This part covers a toy's motor and holds it against an upright steel plate. Distances are from the plate's face and the motor's axis.

- Motor can: 21 mm across, 25 mm long. Behind it is an end cap of 13.6 mm, with a 9 mm boss that ends at 29.2 mm.
- A terminal block, 5 mm wide and 2.2 mm long, stands on the can's rear face, 8.4 mm below the axis. Two 1.4 mm leads come from it and must get out.
- Two 2.9 × 9.5 mm tapping screws come through the 1 mm plate, 13.4 mm above and below the axis.
- The plate's flanges leave 18 mm above and below the axis.
- Two M4 screw ends reach down to 11.5 mm above the axis, 12.7 mm to each side.
- The can must not rattle or turn, and can lengths vary slightly.
- 12,000 a year.

A one-piece ABS cup, moulded with its mouth toward the plate, covers the can and clamps it with two screws. It is 24.4 mm wide and 29 mm long, with 1.3 mm walls. It is round below and flat on top, and the 7 mm upper corners keep it clear of the M4 screw ends, which a square corner would touch.

A drafted cup can't fit a straight can along its whole length. Three tapered ribs do instead: 0.25 mm loose a side at the mouth, so the can starts easily, and 0.1 mm tight at its rear end.

Four wedges under the end wall stop the can at 25 mm. Their crests are only 0.4 mm wide and give way to a long can. The lower two also lead the terminal block in.

A 14.2 mm window frees the end cap, and a notch below it lets the leads out. Two 6 mm ears carry 2.4 mm pilot holes, 9.2 mm deep, for the screws.

The model, in FreeCAD:

```python
"""Motor housing. z = 0 is the face on the plate, +Z runs along the motor's axis to its rear end, and +Y is up."""

import FreeCAD as App
import Part
from FreeCAD import Vector
from math import cos, radians, tan

DRAFT, CORE_DRAFT = 1, 0.6
FIXING_AT = 13.4
CAN_D = 21
CAN_L = 25
TERMINAL_W = 5
TERMINAL_L = 2.2
HOUSING_W, HOUSING_L, HOUSING_CORNER, HOUSING_EDGE = 24.4, 29, 7, 2.5
HOUSING_WALL, HOUSING_DRAFT = 1.3, 0.7
WINDOW_D, LEAD_NOTCH, LEAD_NOTCH_TO, LEAD_NOTCH_CORNER = 14.2, 3.6, 9.2, 0.5
EAR_D, EAR_L, EAR_PILOT, EAR_DEPTH, EAR_LEAD_IN = 6, 10.2, 2.4, 9.2, 0.3
STOP_RIB, STOP_CREST, STOP_RIB_L, TERMINAL_PLAY = 1.5, 0.4, 4.6, 0.3  # wedges, whose crests give way to a long can
CAN_RIBS, CAN_RIB_D, CAN_LEAD_IN, CAN_GRIP = 3, 1.6, 0.25, 0.1  # a side: loose at the mouth, tight at the can's end
SIDES = (-1, 1)
FIXINGS = [Vector(0, -FIXING_AT, 0), Vector(0, FIXING_AT, 0)]


def housing_section(inset, z):
    """Flat on top, round below."""
    half = HOUSING_W / 2 - inset
    radius = HOUSING_CORNER - inset
    flat = half - radius
    mid = flat + radius * cos(radians(45))
    right, left = Vector(half, 0, z), Vector(-half, 0, z)
    right_top, top_right = Vector(half, flat, z), Vector(flat, half, z)
    top_left, left_top = Vector(-flat, half, z), Vector(-half, flat, z)
    curves = [
        Part.LineSegment(right, right_top),
        Part.Arc(right_top, Vector(mid, mid, z), top_right),
        Part.LineSegment(top_right, top_left),
        Part.Arc(top_left, Vector(-mid, mid, z), left_top),
        Part.LineSegment(left_top, left),
        Part.Arc(left, Vector(0, -half, z), right),
    ]
    return Part.Wire([curve.toShape() for curve in curves])


def housing_cup(wall):
    """The housing's outside or, with a wall, the room in it."""
    length = HOUSING_L - wall
    sections = [housing_section(wall, 0), housing_section(wall + length * tan(radians(HOUSING_DRAFT)), length)]
    cup = Part.makeLoft(sections, True, True)
    end_edges = [e for e in cup.Edges if e.CenterOfMass.z > length - 0.01]
    return cup.makeFillet(HOUSING_EDGE - wall, end_edges)


def housing_room():
    """Ribs along the wall centre and grip the can. Wedges under the end wall stop it, and the lower pair leads its terminal block in"""
    cup, flare = housing_cup(HOUSING_WALL), (STOP_RIB - STOP_CREST) / 2 / TERMINAL_L
    wedge_h, rib_rise = HOUSING_L - CAN_L, (CAN_LEAD_IN + CAN_GRIP) * HOUSING_L / CAN_L
    crest, root = STOP_CREST / 2, STOP_CREST / 2 + flare * wedge_h
    ribs = []
    for y_side in SIDES:
        y = y_side * (HOUSING_W - STOP_RIB_L) / 2 - STOP_RIB_L / 2
        for x_side in SIDES:
            x = x_side * (TERMINAL_W + TERMINAL_PLAY + STOP_RIB) / 2
            profile = Part.makePolygon([
                Vector(x - root, y, HOUSING_L),
                Vector(x - crest, y, CAN_L),
                Vector(x + crest, y, CAN_L),
                Vector(x + root, y, HOUSING_L),
                Vector(x - root, y, HOUSING_L),
            ])
            ribs.append(Part.Face(profile).extrude(Vector(0, STOP_RIB_L, 0)))
    rib_at = Vector((CAN_D + CAN_RIB_D) / 2 + CAN_LEAD_IN, 0, 0)
    for i in range(CAN_RIBS):
        rib = Part.makeCone(CAN_RIB_D / 2, CAN_RIB_D / 2 + rib_rise, HOUSING_L, rib_at)
        rib.rotate(Vector(0, 0, 0), Vector(0, 0, 1), 90 + i * 360 / CAN_RIBS)
        ribs.append(rib)
    return cup.cut(ribs)


def housing_outside():
    ears = [Part.makeCone(EAR_D / 2, EAR_D / 2 - EAR_L * tan(radians(DRAFT)), EAR_L, at) for at in FIXINGS]
    return housing_cup(0).multiFuse(ears).removeSplitter()


outside, room = housing_outside(), housing_room()
part = outside.cut(room)

window = Part.makeCylinder(WINDOW_D / 2, HOUSING_WALL, Vector(0, 0, HOUSING_L - HOUSING_WALL))
notch = Part.makeBox(LEAD_NOTCH, LEAD_NOTCH_TO, HOUSING_WALL, Vector(-LEAD_NOTCH / 2, -LEAD_NOTCH_TO, HOUSING_L - HOUSING_WALL))
corners = [e for e in notch.Edges if e.BoundBox.ZLength > HOUSING_WALL / 2]
notch = notch.makeFillet(LEAD_NOTCH_CORNER, corners)
part = part.cut(window.fuse(notch).removeSplitter())

for at in FIXINGS:
    part = part.cut(Part.makeCone(EAR_PILOT / 2, EAR_PILOT / 2 - EAR_DEPTH * tan(radians(CORE_DRAFT)), EAR_DEPTH, at))
    part = part.cut(Part.makeCone(EAR_PILOT / 2 + EAR_LEAD_IN, EAR_PILOT / 2 - EAR_LEAD_IN, 2 * EAR_LEAD_IN, at))

result = part.removeSplitter()
Part.show(result)
```
